On each side of a truck's load roller there is a 4.0 mm gap between the end face of a 6204 bearing and the plate that holds the 20 mm axle. Something must fill it so that the roller stays centred, touching the still inner ring, 28.6 across, and never the outer ring, which turns. When the truck pivots on the spot, the roller skids sideways and pushes with up to 3.7 kN; the yearly need is 1,600, for dry indoor use.

A plain ring does this job. It is 3.9 long in the 4.0 gap, so a roller with a ring at each end has 0.2 of float in all and the bearings aren't squeezed when the plates are fitted.

The outside is 27, inside the inner ring's 28.6, so the ring can't rub on the part that turns. The bore is 20.5, which slides over the 20 axle even after plating. That leaves a face of 242 mm², and 3.7 kN presses on it with 15 MPa. Mild steel S235 is ample.

The rings are turned from bar, parted off and faced, since length is the one size that matters. Zinc plating keeps rust away from the bearings.

The part in build123d (millimetres):

```python
"""Roller spacer."""

from build123d import *

AXLE_D = 20
SPACER_D, SPACER_L, SPACER_PLAY = 27, 3.9, 0.5


def disc(d, z0, z1, at=((0, 0),), mode=Mode.ADD):
    with Locations(*[(x, y, (z0 + z1) / 2) for x, y in at]):
        Cylinder(d / 2, abs(z1 - z0), mode=mode)


def pierce(d, z0, z1, at=((0, 0),)):
    disc(d, z0, z1, at, Mode.SUBTRACT)


with BuildPart() as spacer:
    disc(SPACER_D, 0, SPACER_L)
    pierce(AXLE_D + SPACER_PLAY, 0, SPACER_L)

result = spacer.part
```
